- Turns the side of an empty 330 ml drink can into the cabin of a toy cable car: this piece is the door.
- Surface: bare or printed aluminium, a cylinder 66.2 mm in diameter.
- Along the can it sits between two window stickers, each 27 mm wide, with centres 32 mm to either side of the door's.
- It should start a little above the can's mid-height and run down to the underside, so that it reads as a full-height door from the front.
- A child applies it by hand, and it must not lift at the edges.
- Indoors, no load. 50,000 a year.

The windows leave 37 mm between them. A door 29 mm wide keeps a 4 mm strip of can on each side, so small errors in placing don't make the stickers overlap.

From 12 degrees above mid-height down to the underside is about 100 degrees of the can, which is 58 mm along its surface. That sets the length.

The material is self-adhesive paper stock, 0.2 mm thick. It takes print and needs no separate glue. Bent round a 33 mm radius, its faces strain by only 0.1 / 33 = 0.3%, so it tries to spring flat and its adhesive has to hold it down. With a paper stiffness of 5 GPa that takes about 0.04 N per 25 mm of edge, and a permanent label adhesive holds several newtons on a clean, dry can. The corners have a 2.5 mm radius, because a sharp corner is the first to lift on a curved wall. It is die-cut flat and takes its curve when the child smooths it on.

CAD program (build123d, mm):

```python
"""Door sticker."""

from math import cos, sin
from build123d import *

CAN_D = 66.2
STICKER_T = 0.2
DOOR = (29, 58, 2.5)
CUT = Mode.SUBTRACT


def sticker(width, length, corner):
    """A sticker as it lies on the can, whose axis is X; its middle is on +Z."""
    r = CAN_D / 2
    half = length / 2 / r
    with BuildPart() as label:
        with BuildSketch(Plane.YZ):
            Circle(r + STICKER_T)
            Circle(r, mode=CUT)
            Polygon((0, 0), (CAN_D * sin(half), CAN_D * cos(half)), (0, 2 * CAN_D), (-CAN_D * sin(half), CAN_D * cos(half)), align=None, mode=Mode.INTERSECT)
        extrude(amount=width / 2, both=True)
        fillet([e for e in label.edges() if abs(e.length - STICKER_T) < 0.01], corner)
    return label.part


result = sticker(*DOOR)
```
